This is the middle of a micro servo's case, carrying motor and gear axles. Sizes in mm; x from the case's centre, z from the servo's base.

- Covers: meet it at z 17.2 (23.0 x 12.0) and z 6.5 (23.2 x 12.2); both 10.0 wide inside, the upper one 21.0 long.
- Screws: four, 1.2, at x ±10, y ±4.45.
- Gear pin: 1.2, x 0.2, from z 14.6; 17 N sideways. A 9.38 wheel turns round it from z 17.4.
- Bush: 3.0, x -5.5, z 15.9 to 17.2; 42 N sideways, 40 N down.
- Potentiometer: 8.0 x 7.4, under the bush, top at z 15.0.
- Motor: x 5.76, 10 across, 8 over flats facing x; front at z 16.1, boss 4.0.
- Board: 9.5 wide, top at z 3.4, notches 1.4 wide at x -4.2.
- Grommet: x -10.6 to -9.4, to be pressed down to z 6.5.

Dry, dusty; 100,000 a year.

Everything hangs from one deck, so a single moulding sets the lower ends of all three shaft lines. ABS should be enough: the bush's 42 N on 3.0 x 1.3 mm is 11 MPa on average. It acts level with the deck's top, so the seat's upper edge sees about 40 MPa, which is to be tested.

The deck is 1.1 mm thick. A boss under it deepens the pin's seat to 2.8 mm, bored 1.18 for a light press. The bush stands on a ledge above a 1.5 mm hole, so a push goes into the deck. The motor's boss centres in a 4.02 mm seat and its flats stop it turning; the outer wall beside it thins to 0.96 mm. Between the motor's pocket and the two screw holes at x 10, only 0.30 mm is left at z 6.5. The screws just pass through there, but 0.30 mm is thin for ABS to fill, so the first mouldings are to be checked for a gap.

A 1.0 mm lip centres the top cover and is left open for 6.6 mm, where the wheel would hit it. Two pairs of posts centre the bottom cover. One pair ends at z 3.4 as the board's seat; the longer pair guides its notches. The end wall lies almost wholly outside the grommet's neck, so two ribs reach in and press it. Cavities have 0.55° of draft, and the screw holes taper from both ends.

The part in CadQuery (millimetres):

```python
"""Middle case."""

from math import radians, tan
import cadquery as cq

BODY_L, BODY_W, CORNER_R = 23.0, 12.0, 0.45
LOWER_SEAM = 6.5
UPPER_SEAM = 17.2
WALL = 1.1
DRAFT = 0.55
SEAM_BREAK = 0.1
SEAM_GROWTH = round((UPPER_SEAM - LOWER_SEAM) * tan(radians(DRAFT)), 2)  # a side, down to the lower seam
OUTPUT_X = -5.5
TRAIN_CENTRES, MOTOR_CENTRES = 5.7, 5.56
PIN_X = OUTPUT_X + TRAIN_CENTRES
MOTOR_X = PIN_X + MOTOR_CENTRES
SCREW_X = 10.0
SCREW_Y = 4.45
SCREW_CLEAR_D = 1.3
TOP_BOSS_R, BOSS_R = 1.45, 1.65
TOP_WALL = 1.0
DECK_UNDER = UPPER_SEAM - WALL
LIP_T, LIP_H, LIP_R, LIP_PLAY, LIP_GAP = 1.1, 1.0, 0.3, 0.03, 6.6
RIB_W = 1.3
RIB_DEPTH = 1.6
SHOULDER_POST_X = -7.4
PILOT_POST_X = -4.2
PILOT_TIP_Z = 1.5
END_RIB_W, END_RIB_PITCH = 0.9, 2.0
PARTITION_T = 1.1
PIN_BOSS_D = 3.1
PIN_DEPTH = 2.6
PIN_GRIP = 0.02
MOTOR_SEAT_PLAY = 0.02
BUSH_BOSS_D, SPINDLE_HOLE_D, POT_SEAT = 5.0, 1.5, DECK_UNDER - WALL
LEAD_IN, LEAD_IN_L, ROOM_CORNER_R, ROOM_FLOOR_R = 0.2, 0.3, 0.5, 0.3
MOTOR_D = 10.0
MOTOR_FLATS = 8.0
MOTOR_PLAY = 0.05
MOTOR_BOSS_D = 4.0
POT_L = 8.0
POT_W = 7.4
POT_PLAY = 0.1
PIN_D = 1.2
SEAT_D = 2.7
THRUST_H = 0.2
FIRST_Z = UPPER_SEAM + THRUST_H
BUSH_D = 3.0
BUSH_L = 1.3
BUSH_GRIP = 0.04
BOARD_T = 0.8
BOARD_Z = 2.6
BOARD_TOP = BOARD_Z + BOARD_T
SCREW_SPOTS = [(i * SCREW_X, j * SCREW_Y) for i in (-1, 1) for j in (-1, 1)]
BUSH_SEAT_D, PIN_SEAT_D, MOTOR_SEAT_D = BUSH_D - BUSH_GRIP, PIN_D - PIN_GRIP, MOTOR_BOSS_D + MOTOR_SEAT_PLAY


def lean(height):
    """What the draft takes off a face over this height."""
    return height * tan(radians(DRAFT))


def hanging(length, width, x, pitch, z, depth):
    """A pair of drafted blocks, pitch apart in y, that narrow downward from height z."""
    return (
        cq.Workplane(cq.Plane((x, 0, z), (1, 0, 0), (0, 0, -1)))
        .rarray(1, pitch, 1, 2)
        .rect(length, width)
        .extrude(depth, taper=DRAFT)
    )


def case_outline(grow=0.0, length=BODY_L):
    return cq.Sketch().rect(length + 2 * grow, BODY_W + 2 * grow).vertices().fillet(CORNER_R + grow)


def room_outline(boss_r, grow=0.0, end_x=BODY_L, corner_r=ROOM_CORNER_R):
    """The inside of a case piece, round the screw bosses, as far as end_x."""
    return (
        cq.Sketch()
        .rect(BODY_L - 2 * WALL + 2 * grow, BODY_W - 2 * WALL + 2 * grow)
        .push(SCREW_SPOTS)
        .circle(boss_r, mode="s")
        .reset()
        .push([(end_x + BODY_L / 2, 0)])
        .rect(BODY_L, BODY_W, mode="s")
        .reset()
        .clean()
        .vertices()
        .fillet(corner_r)
    )


def standing_room(boss_r, grow, z, height, end_r, end_x=BODY_L):
    """A drafted room that narrows upward from height z, its far end rounded."""
    inset = lean(height)
    foot = room_outline(boss_r, grow, end_x)
    head = room_outline(boss_r + inset, grow - inset, end_x - inset, ROOM_CORNER_R - inset)
    return (
        cq.Workplane("XY")
        .placeSketch(foot, head.moved(cq.Location(cq.Vector(0, 0, height))))
        .loft(ruled=True)
        .edges(">Z")
        .fillet(end_r)
        .translate((0, 0, z))
    )


def cylinder(d, x, z, height):
    """A round bar on the centre line, upward from height z, or downward if height is negative."""
    return cq.Workplane("XY", origin=(x, 0, z)).circle(d / 2).extrude(height)


def cone(bottom_r, top_r, height, x, y, z):
    return cq.Solid.makeCone(bottom_r, top_r, height, cq.Vector(x, y, z), cq.Vector(0, 0, 1))


height, depth = UPPER_SEAM - LOWER_SEAM, DECK_UNDER - LOWER_SEAM
partition_x = MOTOR_X - MOTOR_FLATS / 2 - MOTOR_PLAY - PARTITION_T - 2 * lean(depth)
rib_y = POT_W / 2 + POT_PLAY + lean(depth)

case = (
    cq.Workplane("XY")
    .placeSketch(case_outline(SEAM_GROWTH))
    .extrude(height, taper=DRAFT)
    .translate((0, 0, LOWER_SEAM))
    .edges("<Z")
    .chamfer(SEAM_BREAK)
    .edges(">Z")
    .chamfer(SEAM_BREAK / 2)
)

# Potentiometer bay
case = case.cut(
    standing_room(BOSS_R, SEAM_GROWTH, LOWER_SEAM, depth, ROOM_FLOOR_R, end_x=partition_x + lean(depth))
)

# Ribs that take the potentiometer's flats
for x, width in ((SHOULDER_POST_X - RIB_W / 2, 2 * RIB_W), (PILOT_POST_X, RIB_W)):
    rib_pitch = 2 * (rib_y - lean(depth)) + RIB_DEPTH
    case = case.union(hanging(width + 2 * lean(depth), RIB_DEPTH, x, rib_pitch, DECK_UNDER, depth))

# Two ribs on the end wall, which press the grommet into its notch
end_rib_x = OUTPUT_X - POT_L / 2 - POT_PLAY - RIB_DEPTH / 2
case = case.union(
    hanging(RIB_DEPTH, END_RIB_W + 2 * lean(depth), end_rib_x, END_RIB_PITCH, DECK_UNDER, depth)
)

# Motor pocket
motor_grow = MOTOR_PLAY + lean(depth)
motor_r = MOTOR_D / 2 + motor_grow
pocket = (
    cq.Workplane("XY", origin=(MOTOR_X, 0, LOWER_SEAM))
    .rect(MOTOR_FLATS + 2 * motor_grow, 2 * MOTOR_D)
    .extrude(depth, taper=DRAFT)
    .intersect(cone(motor_r, motor_r - lean(depth), depth, MOTOR_X, 0, LOWER_SEAM))
    .edges(">Z")
    .fillet(ROOM_FLOOR_R)
)
case = case.cut(pocket)

# Posts with chamfered ends that centre the bottom cover: the board seats on one pair, and the other guides it by its notches
post_t = BODY_W / 2 - WALL + SEAM_GROWTH - LIP_PLAY - rib_y
for x, end_z in ((SHOULDER_POST_X, BOARD_TOP), (PILOT_POST_X, PILOT_TIP_Z)):
    posts = hanging(RIB_W, post_t, x, 2 * rib_y + post_t, LOWER_SEAM, LOWER_SEAM - end_z)
    case = case.union(posts).edges("<Z").chamfer(LEAD_IN_L)

# Lip that centres the top cover, a push fit with a rounded edge, open where the first wheel turns
lip_grow = WALL - TOP_WALL - LIP_PLAY
lip_inside = (
    cq.Workplane("XY")
    .placeSketch(room_outline(TOP_BOSS_R + LIP_PLAY + LIP_T, lip_grow - LIP_T))
    .extrude(LIP_H)
    .translate((0, 0, UPPER_SEAM))
)
lip_gap = cq.Workplane("XY", origin=(PIN_X, 0, UPPER_SEAM)).rect(LIP_GAP, BODY_W).extrude(LIP_H)
lip = (
    standing_room(TOP_BOSS_R + LIP_PLAY, lip_grow, UPPER_SEAM, LIP_H, LIP_R)
    .cut(lip_inside)
    .cut(lip_gap)
)
case = case.union(lip)

# Gear pin's boss, thrust face and press seat
case = (
    case.union(cylinder(PIN_BOSS_D, PIN_X, DECK_UNDER, -PIN_DEPTH))
    .union(cylinder(SEAT_D, PIN_X, DECK_UNDER, FIRST_Z - DECK_UNDER))
    .cut(cylinder(PIN_SEAT_D, PIN_X, FIRST_Z, -(FIRST_Z - UPPER_SEAM + PIN_DEPTH)))
    .cut(cone(PIN_SEAT_D / 2, (PIN_D + LEAD_IN) / 2, LEAD_IN_L, PIN_X, 0, FIRST_Z - LEAD_IN_L))
)

# Boss with the seat of the spindle's bush; the potentiometer lies under it
case = (
    case.union(cylinder(BUSH_BOSS_D, OUTPUT_X, DECK_UNDER, -(DECK_UNDER - POT_SEAT)))
    .cut(cylinder(BUSH_SEAT_D, OUTPUT_X, UPPER_SEAM, -BUSH_L))
    .cut(cylinder(SPINDLE_HOLE_D, OUTPUT_X, UPPER_SEAM, -(UPPER_SEAM - POT_SEAT)))
)

# Seat of the motor's boss
case = case.cut(cylinder(MOTOR_SEAT_D, MOTOR_X, DECK_UNDER, WALL)).cut(
    cone(MOTOR_SEAT_D / 2 + LEAD_IN, MOTOR_SEAT_D / 2, LEAD_IN, MOTOR_X, 0, DECK_UNDER)
)

# Screw holes, drafted from both ends
waist, mouth = SCREW_CLEAR_D / 2, SCREW_CLEAR_D / 2 + lean(height / 2)
for x, y in SCREW_SPOTS:
    case = case.cut(cone(waist, mouth, height / 2, x, y, LOWER_SEAM + height / 2))
    case = case.cut(cone(mouth, waist, height / 2, x, y, LOWER_SEAM))

result = case
```
